Meltwater leaves a freezing chamber by two routes, and each needs a short straight connector, 400 a year in all, into which pipes of 9.52 mm outside diameter are glued. Taking heights from the top of the steel deck below the chamber, the first connector is welded flush into the 1 mm stainless floor at +60 mm, in a 12.1 mm hole, takes a 10 mm soft silicone plug from above, and passes freely through a 30 mm hole in the deck, where it receives a pipe whose top end is at 0. The second is glued into a 12.2 mm hole in the deck and joins a pipe that ends at +15 to one that starts at −30. Only water at no pressure flows, during a thaw; between thaws the connectors must stand down to −40 °C.

One length can serve both places. The first connector has 60 mm to bridge and wants about 20 mm of lap on its pipe. The second bridges 45 mm and laps 15 mm above and 20 mm below. Both come to 80 mm, so there is one part to saw and stock.

It has to be welded to a stainless floor and stay wet, so I use 304 tube, 12 mm outside with a 1.5 mm wall. Its 9 mm bore is drilled out to 9.6 mm. That leaves 0.08 mm on the diameter for adhesive round the pipe, and 1.2 mm of wall, still thick enough to weld. The 10 mm plug is squeezed by 0.4 mm and seals.

CAD program (CadQuery, mm):

```python
"""Drain stub, running down from its top end at z = 0, which sits 60 mm above the deck's top in the floor and 30 mm above it in the deck."""

import cadquery as cq

result = cq.Workplane("XY").circle(12 / 2).circle(9.6 / 2).extrude(-80)
```
